Under a laser cutting table, a round fume duct crosses each slag hopper. We need a shield that keeps the spent beam and hot slag off the duct without choking its intakes.

Take the duct's axis at mid-hopper as datum. The duct is 184 in outside diameter. Its intakes, up to 60 in diameter, open sideways at axis height on both flanks, 100 each way from the middle. The hopper's two end walls lean 20° from upright. They stand 530 apart at axis height, and the distance grows by 0.73 for each mm of height.

Slag must slide off into the tray below. Burnt shields are replaced from above, through an opening 650 long. A fixed comb, 6 thick, runs along the middle of this opening, right over the duct. Its lower edge is 262 above the axis, and about 760 is free on each side of it. Four to a machine, 1,200 a year.

Slag has to run off both sides, so I fold one plate into a ridge with flanks at 40°. It is 3 mm S235, laser-cut with a single bend, which is thick enough to take some burning and cheap to renew.

The flanks touch the duct along two lines. These lie 58 in from the flanks' edges, behind a mouth of 17, where no torch reaches. So four tacks hold the roof, one at each end of each line, made from above in the gap of about 3 at the end walls. The ridge stands about 27 clear of the duct, so the hottest strip isn't in contact with it.

Each flank is 135 wide. Its edge ends 33 above the axis, just over the largest intake, and 11 outside the duct's wall, so slag drips past the holes while air comes in from below.

The ridge is 610 long. The ends taper by 32 each to follow the leaning walls, which leaves between 1.5 and 4 of gap and lets the roof come in from above. It goes down beside the comb and then across: with its edges just over the duct, its ridge is 181 above the axis, well under the comb at 262.

The part in FreeCAD (millimetres):

```python
"""Duct roof."""

import math
import FreeCAD as App
import Part
from FreeCAD import Vector


SHEET = 2  # the duct's wall
PLATE = 3  # the roof's thickness
DUCT_BORE = 180
DUCT_D = DUCT_BORE + 2 * SHEET
DUCT_ROOF, DUCT_ROOF_PITCH = (610, 135), 40  # length at the ridge, and width of a flank
HOPPER_SLOPE = 20  # from the upright
SIDES = (-1, 1)


def folded(run, ridge, fall, pitch, long, t):
    """Bent sheet that lies above the flanks. The bend has an inner radius of t."""
    y = -long / 2
    centre = Vector(0, y, ridge - t / math.cos(pitch))
    left = Vector(-math.sin(pitch), 0, math.cos(pitch))
    right = Vector(math.sin(pitch), 0, math.cos(pitch))
    up = Vector(0, 0, 1)

    near_left = Vector(-run, y, ridge - fall)
    near_right = Vector(run, y, ridge - fall)
    far_left = near_left + left * t
    far_right = near_right + right * t
    inner = [centre + d * t for d in (left, up, right)]
    outer = [centre + d * (2 * t) for d in (left, up, right)]

    wire = Part.Wire([
        Part.makeLine(near_left, inner[0]),
        Part.Arc(*inner).toShape(),
        Part.makeLine(inner[2], near_right),
        Part.makeLine(near_right, far_right),
        Part.makeLine(far_right, outer[2]),
        Part.Arc(*outer[::-1]).toShape(),
        Part.makeLine(outer[0], far_left),
        Part.makeLine(far_left, near_left),
    ])
    return Part.Face(wire).extrude(Vector(0, long, 0))


(long, flank), pitch = DUCT_ROOF, math.radians(DUCT_ROOF_PITCH)
ridge, run, fall = DUCT_D / 2 / math.cos(pitch), flank * math.cos(pitch), flank * math.sin(pitch)
taper = round(fall * math.tan(math.radians(HOPPER_SLOPE)))

roof = folded(run, ridge, fall, pitch, long, PLATE)
corners = []
for s in SIDES:  # its ends follow the hopper
    normal = Vector(s * math.sin(pitch), 0, math.cos(pitch))
    for end in SIDES:
        points = [
            Vector(s * u * math.cos(pitch), end * v, ridge - u * math.sin(pitch))
            for u, v in ((10, long / 2), (flank, long / 2 - taper), (flank, long / 2))
        ]
        corner = Part.Face(Part.makePolygon(points + points[:1]))
        corners.append(corner.extrude(normal * PLATE))
roof = roof.cut(corners).removeSplitter()

result = roof
Part.show(result)
```
